One wall of a solder-wire feeder, 120 a year, carries the feed motor inboard and everything that touches the wire outboard. From the back plate's face (y = 0, forward negative) and its lower edge (z = 0), the motor's axis is at (-38.5, 79), with a 22 mm pilot and M3 threads 31 mm square; M3 screws enter from behind at z = 64 and 122, and from a hood and door in front, at y = -65, at z = 111, 97 and 69. Outboard sit a guide block over y -53 to -38, z 92 to 122 (M3 at y = -41.5, z = 103 and 111), an outlet block over y -58 to -38, z 47 to 67 (M3 at y = -42, z = 52 and 62), a sensor (M3 at y = -43 and -35, z = 127) and a lever's M3 pivot at (-58.5, 124); a box fills y 0 to -35 below z = 54, and wheel and roller press together with 20 N.

Wheel, roller and guides must keep their places to each other, so one plate holds them all, and the holes for them are drilled in one setting on the mill. It is 6061, 6 mm thick. That gives M3 screws two diameters of thread through the face, and leaves 1.5 mm either side of the M3 threads in its edges.

A 22.1 mm bore centres the motor. Guide and outlet blocks lie over two of the motor's screws, so all four heads sink 3.5 mm into the plate. The 2.5 mm left under them lets an M3 x 6 screw enter the motor by 3.5 mm.

The outline runs from z = 55 to 132. Forward of y = -37.5 a foot drops to z = 47 to back the outlet block, and the step clears the box by 2.5 mm. The inner corner has a 2.5 mm radius for the cutter.

The part in CadQuery (millimetres):

```python
"""Right wheel plate. The outboard wall, which carries the motor and all that touches the wire."""

import cadquery as cq

PITCH = {3: 0.5, 4: 0.7, 5: 0.8, 6: 1.0}
CLEAR = {3: 3.4, 4: 4.5, 5: 5.5, 6: 6.6}
SINK = {3: 6.2, 4: 8.0, 5: 10.0}
LEAD_IN = 0.5  # chamfer at seats and at bores that take a shaft
WALL_T = 6
WALL_D = 65
WALL_ZS = (55, 132)
WALL_BOLT_ZS = (64, 122)
HOOD_SCREW_Z = 111
DOOR_SCREW_ZS = (97, 69)
WIRE_Y = -48.5
WHEEL_Z = 79
WHEEL_D = 20
WHEEL_Y, ROLLER_Y = WIRE_Y + WHEEL_D / 2, WIRE_Y - WHEEL_D / 2
PIVOT_Z = 124
WIRE_SENSOR_Z = 127
WIRE_SENSOR_BOLTS = (-43, -35)
GUIDE_Z = 107
GUIDE_BOLT = (-41.5, 4)
OUTLET, OUTLET_Z, OUTLET_BOLT, BLOCK_BACK = (20, 20, 20), 57, (-42, 5), -38


def pair(size):
    return -size, size


def tap(body, workplane, points, size, depth):
    """Blind threads, drilled three pitches deeper."""
    return (
        body.copyWorkplane(workplane)
        .pushPoints(points)
        .hole(size - PITCH[size], depth + 3 * PITCH[size])
        .pushPoints(points)
        .hole(size, depth)
    )


NEMA = {23: (56.4, 47.14, 38.1, 1.6, 8, 21, 14, 5, 18), 17: (42.3, 31, 22, 2, 5, 24, 9, 8, 15)}

GUIDE_BOLTS = [(GUIDE_BOLT[0], z) for z in pair(GUIDE_BOLT[1])]
OUTLET_BOLTS = [(OUTLET_BOLT[0], z) for z in pair(OUTLET_BOLT[1])]

low, high = WALL_ZS
foot, step, face = OUTLET_Z - OUTLET[2] / 2, BLOCK_BACK + 0.5, WALL_T / 2

plate = (
    cq.Workplane("YZ", origin=(-face, 0, 0))
    .polyline([(0, low), (0, high), (-WALL_D, high), (-WALL_D, foot), (step, foot), (step, low)])
    .close()
    .extrude(WALL_T)
    .edges("|X and (>Y or <Y or <Z)")
    .fillet(1.2)
    .edges(cq.selectors.NearestToPointSelector((0, step, low)))
    .fillet(2.5)
)

# Wall threads
plate = tap(plate, cq.Workplane("ZX"), [(z, 0) for z in WALL_BOLT_ZS], 3, 7)
plate = tap(
    plate,
    cq.Workplane("XZ", origin=(0, -WALL_D, 0)),
    [(0, z) for z in (HOOD_SCREW_Z, *DOOR_SCREW_ZS)],
    3,
    5,
)

# Feed motor
plate = (
    plate.copyWorkplane(cq.Workplane("YZ", origin=(face, WHEEL_Y, WHEEL_Z)))
    .pushPoints([(0, 0)])
    .hole(NEMA[17][2] + 0.1)
    .edges(cq.selectors.RadiusNthSelector(-1))
    .chamfer(LEAD_IN)
    .copyWorkplane(cq.Workplane("YZ", origin=(face, WHEEL_Y, WHEEL_Z)))
    .rarray(NEMA[17][1], NEMA[17][1], 2, 2)
    .cboreHole(CLEAR[3], SINK[3], 3.5)
)

# Roller pivot, wire guide, outlet and wire sensor
plate = (
    plate.copyWorkplane(cq.Workplane("YZ", origin=(face, 0, 0)))
    .pushPoints(
        [
            (ROLLER_Y, PIVOT_Z),
            *[(y, GUIDE_Z + z) for y, z in GUIDE_BOLTS],
            *[(y, OUTLET_Z + z) for y, z in OUTLET_BOLTS],
            *[(y, WIRE_SENSOR_Z) for y in WIRE_SENSOR_BOLTS],
        ]
    )
    .hole(3)
)

result = plate
```
